The tray carries an exchangeable nest with a warm electronic device and hangs by its rear edge, x 0, from an upright plate 250 mm wide. That plate has M5 clearance holes at 55 mm pitch and 5 mm dowels at y ±82.5, 6 mm above the tray's underside. The nest is 107 x 225 mm, centred at x 101.5, with M6 thumb screws at y ±96.5 and locating pins with 6 mm shanks at x 109.5, y ±83. Its window of 63 x 74 mm must stay open below for air. A hand may press 200 N on the front edge, and a jam 500 N at x 143. A motor lifts the tray, so keep it light. The bench's screening lead needs an M6 earth point. Ten a year.

The rear edge needs depth for M5 threads, so the tray is a 12 mm plate of 6061-T6, 157 x 250 mm. Elsewhere that is more metal than the load needs. Pockets 8 mm deep from below leave a 4 mm skin and ribs.

The worst section lies 33 mm from the upright. The 500 N jam gives 55 N m there and 48 MPa, low for this alloy. The edge joint is tighter: five screws with a 5.5 mm lever to the lower edge take 2.6 kN each.

A solid band 25 mm wide stays between the pockets at x 93 to 118, because the thumb screws and pins need full thickness. A 76 x 74 mm window lies under the nest's own. The earth thread sits between the rear edge and the pockets, in full thickness. The tray is black anodised, though, and that coat insulates: a lug screwed down on it would make no sure contact. So the thread and a 14 mm circle round it on the top face are masked before anodising, and an M6 ring lug, about 12 mm wide, lies on bare metal.

The part in FreeCAD (millimetres):

```python
"""Tray."""

import FreeCAD as App
import Part
from FreeCAD import Vector

UP = Vector(0, 0, 1)
LEFT = Vector(-1, 0, 0)


def span(size, middle=0):
    return (middle - size / 2, middle + size / 2)


def row(count, pitch, middle=0):
    return [middle + (k - (count - 1) / 2) * pitch for k in range(count)]


PITCH = {2: 0.4, 2.5: 0.45, 3: 0.5, 4: 0.7, 5: 0.8, 6: 1}
DOWEL = (5, 10)
TIGHT = -0.02
SLIP = 0.02
EDGE, LEAD_IN = 0.5, 0.3
POCKET_R = 5.5
TRAY_L = 157
TRAY_W = 250
TRAY_T = 12
TRAY_R = 3
TRAY_SCREW_Y = row(5, 55)
EARTH_AT = (25, -87)
TRAY_DOWEL_Y = span(165)
TRAY_WINDOW_X = (57, 133)
VENT_W = 74
VENT_R = 6
TRAY_POCKET_X, TRAY_POCKET_Y, TRAY_ROOT_POCKET_X, TRAY_POCKET_DEPTH = [(33, 93), (118, 149)], (45, 117), (18, 49), 8  # ribs under it
NEST_X = 101.5
THUMB_Y = span(193)
NEST_PIN_X = 8
NEST_PIN_Y = span(166)
NEST_PIN_D = 6
NEST_PIN_DEPTH = 7.5


def drilled(shape, at, way, d, depth):
    """A bore from a point on the face that looks along way."""
    return shape.cut(Part.makeCylinder(d / 2, depth, at, way * -1))


def tapped(shape, at, way, size, depth):
    """A thread, and its tap drill two pitches further."""
    shape = drilled(shape, at, way, size, depth)
    return drilled(shape, at, way, size - PITCH[size], depth + 2 * PITCH[size])


def seat(shape, at, way, d, depth):
    """A fitting bore with a lead-in."""
    shape = drilled(shape, at, way, d, depth)
    return shape.cut(Part.makeCone(d / 2 + LEAD_IN, d / 2, LEAD_IN, at, way * -1))


def reamed(shape, at, way, d, depth):
    shape = seat(shape, at, way, d, depth)
    return drilled(shape, at, way, round(d - 0.2, 1), depth + 0.6)


def dowel_slip(shape, at, way, dowel=DOWEL):
    """The hole that slips over the half of a dowel that stands out of the upright."""
    return reamed(shape, at, way, dowel[0] + SLIP, dowel[1] / 2 + 1)


def upright_edges(shape):
    return [e for e in shape.Edges if abs(e.tangentAt(e.FirstParameter).z) > 0.9]


def pocket(shape, x, y, z, r=POCKET_R):
    """A milled pocket with round corners."""
    box = Part.makeBox(x[1] - x[0], y[1] - y[0], z[1] - z[0], Vector(x[0], y[0], z[0]))
    return shape.cut(box.makeFillet(r, upright_edges(box)))


def both_sides(low, high):
    return [(-high, -low), (low, high)]


def break_edges(shape, height, size=EDGE):
    """Chamfer round the bottom and top faces."""
    edges = [e for e in shape.Edges
             if min(abs(e.CenterOfMass.z), abs(e.CenterOfMass.z - height)) < 0.001]
    return shape.makeChamfer(size, edges)


tray = Part.makeBox(TRAY_L, TRAY_W, TRAY_T, Vector(0, -TRAY_W / 2, 0))
tray = tray.makeFillet(TRAY_R, [e for e in upright_edges(tray) if e.CenterOfMass.x > TRAY_L / 2])
tray = break_edges(tray, TRAY_T)
tray = pocket(tray, TRAY_WINDOW_X, span(VENT_W), (0, TRAY_T), VENT_R)

pockets = [(x, y) for x in TRAY_POCKET_X for y in both_sides(*TRAY_POCKET_Y)]
for x, y in pockets + [(TRAY_ROOT_POCKET_X, span(VENT_W))]:
    tray = pocket(tray, x, y, (0, TRAY_POCKET_DEPTH))
for y in TRAY_SCREW_Y:
    tray = tapped(tray, Vector(0, y, TRAY_T / 2), LEFT, 5, 11)
for y in TRAY_DOWEL_Y:
    tray = dowel_slip(tray, Vector(0, y, TRAY_T / 2), LEFT)
for y in THUMB_Y:
    tray = tapped(tray, Vector(NEST_X, y, TRAY_T), UP, 6, TRAY_T)
# thread and a 14 mm circle round it on top masked before anodising
tray = tapped(tray, Vector(*EARTH_AT, TRAY_T), UP, 6, TRAY_T)
for y in NEST_PIN_Y:
    tray = reamed(tray, Vector(NEST_X + NEST_PIN_X, y, TRAY_T), UP, NEST_PIN_D + TIGHT, NEST_PIN_DEPTH)

result = tray.removeSplitter()
Part.show(result)
```
